Carries one charging contact on a robotic mower's flank, where a dock's sprung blade rubs past at every docking. Datum: the contact's centre on the carrier's outer face; "out" is away from the mower, sizes in mm.

- The carrier has a collar round the datum, 36.3 x 19.3 inside with 8.15 corners, 10 deep, and a 3.3 hole 9 behind and 2.2 above centre.
- The contact is a brass strip, 0.8 thick, lying 2.25 to 3.05 below centre. It is 27 wide from 19 to 29.8 out, where its tip turns up to 1.25 above centre.
- Its tail, 6.3 wide, runs back to 11 inside the carrier's face and has a 2 mm hole 17.75 out.
- The strip must not bend away or work loose, and no rain may follow the tail inward.
- 20 V, 0.5 A; anything that touches live metal must be self-extinguishing.
- Outdoors, 120,000 a year.

The strip has to be held tight, so the holder is moulded round it. That alone doesn't keep the rain out: PA6 doesn't bond to brass and swells in the wet, so water can creep along the tail through the whole 2.5 mm of the front wall. After moulding, a 2 mm bead of neutral, alkoxy-cure V0 silicone is therefore laid all round the tail where it leaves that wall inside the cup. It sticks to both, gives as the PA6 swells and doesn't attack the brass, as oxime-cure grades can; it gets a day to cure before the holder is screwed to its carrier. PA6 in a V0 grade is tough and self-extinguishing.

The body is a cup of 36 x 19 mm, open at the back, with 2 mm side walls and a 2.5 mm front. It enters the collar with 0.15 mm of play all round, so the collar takes side knocks and the screw only has to pull. That screw, 2.9 mm, comes from inside the carrier into a boss, where rain and fingers can't reach it.

The front wall lies from 16.5 to 19 mm out, right where the strip's tail has its 2 mm hole. Plastic flows through and locks the strip against pull. Beyond the wall a lip runs 10 mm further out and lies on top of the strip, backing it up to its turned-up tip. Sides have 1 degree of draft.

CAD program (build123d, mm):

```python
"""Contact holder, on the mower's right flank. x points forward and z up, both from the datum; out is toward -y, and the datum lies at y = -141."""

import math
from build123d import *

WALL = 2.5
DRAFT = 1
CARRIER_FACE = -141
HOLDER_FACE = -160
LIP_FACE = -170
HOLDER_W, HOLDER_H, HOLDER_R, LIP_T = 36, 19, 8, 4.5
STRIP_W, STRIP_T, STRIP_TAIL, STRIP_END, STRIP_UP = 27, 0.8, 6.3, -130, 3.5  # the tail is a 6.3 x 0.8 tab to DIN 46244
HOLDER_SCREW = (-9, 2.2)
STRIP_ANCHOR = 2  # the hole in a strip's tail that the holder's wall flows through
SMALL = (2.9, 5.5, 2.41, 2.3, 3.3, 6)


def tan(degrees):
    return math.tan(math.radians(degrees))


def rectangle(x0, x1, y0, y1, r=0):
    return [(x0, y0, r), (x1, y0, r), (x1, y1, r), (x0, y1, r)]


def centred(length, width, r=0, at=(0, 0)):
    return rectangle(at[0] - length / 2, at[0] + length / 2, at[1] - width / 2, at[1] + width / 2, r)


SIDE = Plane(origin=(0, 0, 0), x_dir=(1, 0, 0), z_dir=(0, -1, 0))  # outlines in x and z; heights run to the right side
FRONT = Plane.YZ  # outlines in y and z; heights run forward


def outline(corners, inset=0.0, z=0.0):
    """A closed wire of lines and corner arcs, moved inward by inset."""
    spots = [Vector(c[0], c[1], z) for c in corners]
    hand = math.copysign(1, sum(a.cross(b).Z for a, b in zip(spots, spots[1:] + spots[:1])))
    bends = []
    for k, corner in enumerate(corners):
        come, go = (spots[k] - spots[k - 1]).normalized(), (spots[(k + 1) % len(spots)] - spots[k]).normalized()
        turn = math.atan2(come.cross(go).Z, come.dot(go))
        tip = spots[k] + Vector(0, 0, hand).cross(come + go) * (inset / (1 + come.dot(go)))
        if len(corner) > 2 and corner[2]:
            r = max(corner[2] - inset * hand * math.copysign(1, turn), 0.3)
            leg = r * math.tan(abs(turn) / 2)
            bends.append((tip - come * leg, tip + (go - come).normalized() * r * (1 / math.cos(turn / 2) - 1), tip + go * leg))
        else:
            bends.append((tip,))
    edges = []
    for bend, following in zip(bends, bends[1:] + bends[:1]):
        edges += [Edge.make_three_point_arc(*bend)] if len(bend) > 1 else []
        edges.append(Edge.make_line(bend[-1], following[0]))
    return Wire(edges)


def sketch(corners, z=0.0, inset=0.0, on=Plane.XY):
    """An outline as a face to extrude, z above its plane."""
    face = Face(on * outline(corners, inset, z))
    return face if face.normal_at().dot(on.z_dir) > 0 else -face


def prism(corners, z0, z1, draft=0.0, inset=0.0, on=Plane.XY):
    """An outline extruded from z0 to z1, narrowing on its way by the draft angle."""
    if not draft:
        return Solid.extrude(Face(on * outline(corners, inset, z0)), on.z_dir * (z1 - z0))
    return Solid.make_loft([on * outline(corners, inset, z0), on * outline(corners, inset + abs(z1 - z0) * tan(draft), z1)], ruled=True)


def peg(at, d, z0, z1, draft=0.0, on=Plane.XY):
    """A round boss or core pin of diameter d at z0, narrowing toward z1 by the draft angle."""
    foot = Plane(on.from_local_coords((at[0], at[1], z0)), x_dir=on.x_dir, z_dir=on.z_dir * math.copysign(1, z1 - z0))
    if not draft:
        return Solid.make_cylinder(d / 2, abs(z1 - z0), foot)
    return Solid.make_cone(d / 2, d / 2 - abs(z1 - z0) * tan(draft), abs(z1 - z0), foot)


def common(first, *others):
    for other in others:
        first = first.intersect(other)
        first = Compound(first.solids()) if len(first.solids()) > 1 else first.solids()[0]
    return first


def boss(at, screw, tip, root, on=Plane.XY):
    return peg(at, screw[5], tip, root, -0.6, on)


def pilot(at, screw, mouth, floor, on=Plane.XY):
    return peg(at, screw[3] + 0.1, mouth, floor, 0.6, on)


def holder_outline(x=0, z=0):
    return centred(HOLDER_W, HOLDER_H, HOLDER_R, (x, z))


def make_charging_strip():
    z, bend = -LIP_T / 2 - STRIP_T, LIP_FACE + STRIP_T
    with BuildPart() as strip:
        with BuildSketch(Plane.XY.offset(z)):
            Polygon((-STRIP_W / 2, bend), (STRIP_W / 2, bend), (STRIP_W / 2, HOLDER_FACE), (STRIP_TAIL / 2, HOLDER_FACE), (STRIP_TAIL / 2, STRIP_END),
                    (-STRIP_TAIL / 2, STRIP_END), (-STRIP_TAIL / 2, HOLDER_FACE), (-STRIP_W / 2, HOLDER_FACE), align=None)
            with Locations((0, HOLDER_FACE + WALL / 2)):
                Circle(STRIP_ANCHOR / 2, mode=Mode.SUBTRACT)
        extrude(amount=STRIP_T)
        tip = [(bend + 0.1, z), (LIP_FACE - STRIP_T, z, 2 * STRIP_T), (LIP_FACE - STRIP_T, z + STRIP_T + STRIP_UP),
               (LIP_FACE, z + STRIP_T + STRIP_UP), (LIP_FACE, z + STRIP_T, STRIP_T), (bend + 0.1, z + STRIP_T)]
        extrude(sketch(tip, on=FRONT), STRIP_W / 2, both=True)
    return strip.part


strip = make_charging_strip()
with BuildPart() as holder:
    add(prism(holder_outline(), -CARRIER_FACE, -HOLDER_FACE, DRAFT, on=SIDE))
    chamfer(holder.edges().group_by(Axis.Y)[0], 1.2)
    lip = prism([(-HOLDER_W / 2 + 1, -HOLDER_FACE - 1), (HOLDER_W / 2 - 1, -HOLDER_FACE - 1), (HOLDER_W / 2 - 1.2, -LIP_FACE, 3),
                 (1.2 - HOLDER_W / 2, -LIP_FACE, 3)], -5, 5, on=Plane.XY.rotated((0, 0, 180)))
    add(common(lip, prism([(HOLDER_FACE + 1, -LIP_T / 2), (LIP_FACE - 1, -LIP_T / 2 + 0.12),
                           (LIP_FACE - 1, LIP_T / 2 - 1), (HOLDER_FACE + 1, LIP_T / 2)], -30, 30, on=FRONT)))
    add(prism(rectangle(-STRIP_W / 2, STRIP_W / 2, LIP_FACE, HOLDER_FACE), -LIP_T / 2, 0))  # the lip lies on the strip
    # the cup's room; after moulding, a 2 mm bead of silicone in it seals the tail to the front wall
    add(prism(holder_outline(), -CARRIER_FACE, -HOLDER_FACE - WALL, DRAFT, 2, SIDE), mode=Mode.SUBTRACT)
    add(boss(HOLDER_SCREW, SMALL, -CARRIER_FACE, -HOLDER_FACE - 1, SIDE))
    add([pilot(HOLDER_SCREW, SMALL, -CARRIER_FACE, -HOLDER_FACE - WALL, SIDE), strip], mode=Mode.SUBTRACT)

result = holder.part
```
